A cable chain and a conduit run along the near side of a foam cutter's table and need something to lie on. 60 a year.

Datum: middle of the table's 40 mm side tube, on its outer face, at the level the chain lies on. x runs to the rear, y inwards to the table, z up, so the ledge lies on the -y side. The tube's face reaches from z = -5 to 35.
- The chain, 22 wide, is centred on y = -20. It lies between x = -55 and -715 and rolls up and down again as the machine moves. It must not slip off sideways.
- Its end bracket takes M3 screws at x = -40 and -28, y = -20.
- Clips for the 16 mm conduit take M3 screws at x = 45, 395 and 780, y = -20.
- The conduit leaves downwards, through z = 0 at about x = 824, y = -16.
- Chain, conduit and leads weigh less than 10 N.
- Dry rooms; painted with the frame.

The load is next to nothing, so the shape follows from keeping the chain in place. I fold 3 mm mild steel sheet into a floor 45 mm wide with a lip that stands 13 mm above it. The tube's face guards the inner side and the lip the outer, with 9 and 11 mm of room beside the chain. The lip also stiffens the long edge.

The ledge is 1,660 long and stitch-welded to the tube. Chain and clip holes are tapped M3 straight into the floor, so no nuts are needed underneath.

At the rear end the conduit has to drop through. A notch 35 long and 30 wide, open to the end and to the tube, lets it bend down without rubbing on an edge. The outer strip and its lip run on past the notch. One laser-cut blank and one bend make the whole piece.

The part in OpenSCAD (millimetres):

```openscad
// Near ledge.

$fn = 96;

TUBE = 40;
FRAME_X = 870;
FRAME_Y = 950;
CLIP_SCREW = 3;
LEDGE_W = 45;
LEDGE_H = 16;
LEDGE_NOTCH = 30;
SPAN_X = FRAME_X - TUBE;
THICK = 3;
END_HOLES = [15, 27];
CHAIN_Y = 970;
X_CHAIN_FIXED = -55;
LEDGE_CLIP_X = [45, 395, 780];
eps = 0.01;

// Quadrant whose corner is the centre of the bend.
module bend_core() {
    translate([-LEDGE_W, THICK])
        square([2 * (LEDGE_W - THICK), 2 * LEDGE_H]);
}

// Section of the sheet: floor, bend and upright lip.
module folded() {
    intersection() {
        translate([0, -THICK]) square([LEDGE_W, LEDGE_H]);
        difference() {
            offset(r = 2 * THICK) bend_core();
            offset(r = THICK) bend_core();
        }
    }
}

module floor_hole(x, d) {
    translate([x, CHAIN_Y - FRAME_Y, -THICK - eps])
        cylinder(d = d, h = THICK + 2 * eps);
}

// Carries the X chain and the conduit; its origin is on its floor, at the side of the outer tube.
module far_ledge() {
    difference() {
        rotate([90, 0, 90])
            linear_extrude(height = 2 * SPAN_X, center = true) folded();
        for (x = END_HOLES) floor_hole(X_CHAIN_FIXED + x, 3);
        for (x = LEDGE_CLIP_X) floor_hole(x, CLIP_SCREW);
    }
}

difference() {
    mirror([0, 1, 0]) far_ledge();
    // the conduit drops to the leg here
    translate([SPAN_X, 0, -THICK - eps])
        linear_extrude(height = THICK + 2 * eps)
            offset(r = 5)
                square([2 * LEDGE_NOTCH, 2 * LEDGE_NOTCH - 10], center = true);
}
```
